- Middle gear of the wheel drive in a robot vacuum; 200,000 a year.
- Runs on a fixed 2 mm steel pin. Heights below start at the gear floor.
- Input: nylon pinion, 14 teeth, module 0.5, shift +0.15, at 12.5 centre distance, height 0 to 3.6. The input wheel needs 36 teeth.
- Output: glass-filled nylon wheel, 32 teeth, module 0.7, shift -0.15, at 14.7 centre distance, height 7.3 to 12.1. The output pinion needs 10 teeth.
- All teeth have a 25 degree pressure angle.
- Axial room: between bosses of radius 2.2 at heights 1.0 and 12.0.
- The first gear's upper wheel, tip radius 7.7, turns at 12.5 centre distance from height 3.6 upward.
- Worst load: motor stall, about 40 N on the output teeth.
- Greased, closed against hair.

The two meshes lie at opposite ends of the pin, so this gear is a flat wheel with a tall pinion. The wheel is 3.2 thick and stays below the first gear's wheel. The pinion runs from 3.2 to 11.8 and meets its partner over the top 4.5.

Both partners are nylon, so I mould it in acetal, which slides well on them. At stall the ten small teeth see 40 / (4.5 × 0.7 × 0.26) = 49 MPa at the root, below acetal's 65 MPa or so. A collar 0.8 high ties the teeth together at their foot. Beside the neighbouring wheel its radius is at most 4.4, within the 4.8 that is free there.

The lower boss stands up to 1.0, inside the wheel's thickness. A recess takes it in, with the running face at 1.2. That leaves 0.2 of play at each end and a web of 1.6. The mould parts where wheel and pinion meet.

The model, in build123d:

```python
"""Second gear."""

from math import acos, cos, degrees, pi, radians, sin, tan
from build123d import *

def polar(centre, radius, angle):
    return centre[0] + radius * cos(radians(angle)), centre[1] + radius * sin(radians(angle))


DRAFT = 0.6
STAGES = (0.5, 12, 29), (0.5, 14, 36), (0.7, 10, 32), (0.8, 10, 32)
PRESSURE_ANGLE = 25
SHIFT, BACKLASH, ROOT_FILLET, TOPPING = 0.15, 0.2, 0.35, 0.1  # in modules; the pinions' tips are topped to keep a land
THRUST_D = 4.6
GEAR_WEB = 1.6
GEAR_RIM = 1.5
GEAR_LEVELS = (3.6, 6.2), (3.2, 11.8), (7.3, 12.1)  # step and length of each compound gear
SHROUD = 0.8  # the collar that ties the second gear's pinion teeth together at their foot
HUB_SINKS = 0.4, 1.2, 1.6  # each wheel's thrust face lies below its rim, so that the pin's boss reaches into it
GEAR_BORE = 2.1
PLAN = Plane.XY
FACE = Plane.XZ
LOW = Align.CENTER, Align.CENTER, Align.MIN


def polygon(*corners, bows=None, rounds=None):
    """A closed outline. bows: {n: a point on the arc that follows corner n}; rounds: {n: the radius of corner n}."""
    with BuildSketch() as outline:
        with BuildLine():
            for n, (start, end) in enumerate(zip(corners, corners[1:] + corners[:1])):
                if bows and n in bows:
                    ThreePointArc(start, bows[n], end)
                else:
                    Line(start, end)
        make_face()
        for n, radius in (rounds or {}).items():
            fillet(outline.vertices().sort_by_distance((*corners[n], 0))[0], radius)
    return outline.sketch


def disc(centre, radius):
    with BuildSketch() as outline:
        with Locations(centre):
            Circle(radius)
    return outline.sketch


def drafted(sketch, plane, start, end, angle=DRAFT, neutral=0):
    """A sketch extruded from start to end. It has its drawn size at neutral, and narrows by angle along the plane's normal."""
    with BuildPart() as block:
        extrude(plane.offset(start) * sketch, end - start)
        if angle:
            draft([face for face in block.faces() if abs(face.normal_at().dot(plane.z_dir)) < 0.5], plane.offset(neutral), angle)
    return block.part


def teeth(module, count, shift, topping=0):
    """An involute spur outline with filleted roots and a tooth on +x."""
    angle, pitch = radians(PRESSURE_ANGLE), module * count / 2
    base, root, tip = pitch * cos(angle), pitch - module * (1.25 - shift), pitch + module * (1 + shift - topping)
    involute = lambda a: tan(a) - a
    half_gap = lambda r: 180 / count - degrees((pi / 2 + 2 * shift * tan(angle) - BACKLASH / 2) / count + involute(angle) - involute(acos(min(base / r, 1))))
    radii = [root + (tip + 0.1 * module - root) * k / 8 for k in range(9)]
    at = lambda r, side: polar((0, 0), r, side * half_gap(r))
    with BuildSketch() as gap:
        with BuildLine():
            for side in (-1, 1):
                Spline([at(r, side) for r in radii])
            ThreePointArc(at(root, -1), (root, 0), at(root, 1))
            ThreePointArc(at(radii[-1], -1), (radii[-1], 0), at(radii[-1], 1))
        make_face()
        fillet(gap.vertices().sort_by(Axis.X)[:2], ROOT_FILLET * module)
    with BuildSketch() as outline:
        Circle(tip)
        with PolarLocations(0, count, 180 / count):
            add(gap.sketch, mode=Mode.SUBTRACT)
    return outline.sketch


def pinion_teeth(stage):
    return teeth(STAGES[stage][0], STAGES[stage][1], SHIFT, TOPPING)


def wheel_teeth(stage):
    return teeth(STAGES[stage][0], STAGES[stage][2], -SHIFT)


def root_radius(stage):
    return STAGES[stage][0] * (STAGES[stage][2] / 2 - 1.25 - SHIFT)


def recess(inner, outer, face, depth, sink=0):
    """A ring sunk into a gear's web, with the hub inside it sunk less; a negative depth goes down."""
    lean, hub = abs(depth) * 0.1, face + sink * depth / abs(depth)
    middle = [(inner, hub), (0, hub), (0, face)] if sink else [(inner, face)]
    with BuildPart() as ring:
        revolve(FACE * polygon((outer, face), (outer - lean, face + depth), (inner + lean, face + depth), *middle, rounds={1: 0.3, 2: 0.3}), Axis.Z)
    return ring.part


stage = 1
wheel_on_top = False
shroud = SHROUD

step, length = GEAR_LEVELS[stage]
face, way = (length, -1) if wheel_on_top else (0, 1)
with BuildPart() as gear:
    extrude(PLAN.offset(min(face, step)) * wheel_teeth(stage), abs(step - face))
    extrude(PLAN.offset(0 if wheel_on_top else step) * pinion_teeth(stage + 1), step if wheel_on_top else length - step)
    if shroud:
        module, count, _ = STAGES[stage + 1]
        add(drafted(disc((0, 0), module * (count / 2 + 1 + SHIFT)), PLAN, step, step + shroud, 15, step + shroud))
    add(recess(THRUST_D / 2, root_radius(stage) - GEAR_RIM, face, way * (abs(step - face) - GEAR_WEB), HUB_SINKS[stage]), mode=Mode.SUBTRACT)
    Cylinder(GEAR_BORE / 2, length, align=LOW, mode=Mode.SUBTRACT)
    chamfer(gear.edges().filter_by(GeomType.CIRCLE).filter_by(lambda edge: abs(edge.radius - GEAR_BORE / 2) < 0.01), 0.2)

result = gear.part
```
